Behind the rubber seat of a water butterfly valve we need a stiff ring. The rubber is cured onto it hot and covers its inside, its whole front end, and its rear end out to 128.6 mm diameter. The rest of the rear end stays bare.

Measured from the bore's centre: the ring goes from the front into a body bore of 133 mm, up to a shoulder 22 mm behind centre whose inside is 129 mm. It may reach 22 mm in front of centre. The rubber's own bore is 102.6 mm. The disc squeezes it by 0.7 mm on the radius, and we want about 14% squeeze. A 17.95 mm stem crosses the ring on a diameter.

Water is at 13.8 bar and up to 105 °C. With one pipe flange off, the ring is pushed with about 15 kN, either back onto the shoulder or forward against the stem. Yearly need: 6,000.

Phenolic stands the curing heat and stays stiff in hot water, and compression moulding gives the section directly. The outside is turned afterwards to 133.1 mm, a light press in the 133 mm bore, and the stem holes are drilled in line.

A squeeze of 0.7 mm at 14% needs 5 mm of rubber, so the inside is 112.6 mm at the middle. It opens by 1° toward both ends for the mould. The wall comes to about 10 mm.

That wall also carries the end load. On the shoulder it has about 636 mm², so 15 kN gives 24 MPa. Against the stem, two holes offer 2 x 10.25 x 17.95 = 368 mm², or 41 MPa. The holes are 18.5 mm, so the stem passes freely and the ring moves only about 0.3 mm before it bears. Held at two points only, the ring also bends: 15 kN x 61 mm / 2π = 146 N m at each hole. The section left there has 10 x (44³ - 18.5³) / (6 x 44) = 2,990 mm³, so the stress is 49 MPa. General-purpose phenolic breaks at about 70 MPa in bending when cold, and at less in hot water. That is too little margin, so the ring must be moulded in a glass-fibre grade with a bending strength of at least 120 MPa. A 0.5 mm chamfer on the rear edge leads the ring into the bore.

The part in FreeCAD (millimetres):

```python
"""Backing ring."""

import math
import FreeCAD as App
import Part
from FreeCAD import Vector

SEAT_BORE = 133
BACKING_D = SEAT_BORE + 0.1  # a light press fit, so that the body bears the pressure
BACKING_BORE, BACKING_WIDTH, BACKING_DRAFT, BACKING_LEAD = 112.6, 44, 1, 0.5
BACKING_HOLE = 18.5  # bears on the stem when the front flange is off, as the body's shoulder does for the back one


def tan(degrees):
    return math.tan(math.radians(degrees))


def backing_blank(stock=0.0, crest=0.0):
    """The ring before its chamfer and stem holes; stock and crest, both 0 here, would add the moulding's turning stock and draft outside."""
    inner, outer, y = BACKING_BORE / 2, BACKING_D / 2 + stock, BACKING_WIDTH / 2
    lean = y * tan(BACKING_DRAFT)
    points = [(inner, 0), (inner + lean, -y), (outer, -y), (outer + crest, 0), (outer, y), (inner + lean, y), (inner, 0)]
    profile = Part.Face(Part.makePolygon([Vector(px, py, 0) for px, py in points]))
    return profile.revolve(Vector(0, 0, 0), Vector(0, 1, 0), 360).removeSplitter()


ring = backing_blank()
rim = [
    e for e in ring.Edges
    if e.CenterOfMass.y > BACKING_WIDTH / 2 - 0.01 and e.Curve.Radius > BACKING_D / 2 - 0.01
]
ring = ring.makeChamfer(BACKING_LEAD, rim)
ring = ring.cut(Part.makeCylinder(BACKING_HOLE / 2, 2 * BACKING_D, Vector(0, 0, -BACKING_D)))

result = ring
Part.show(result)
```
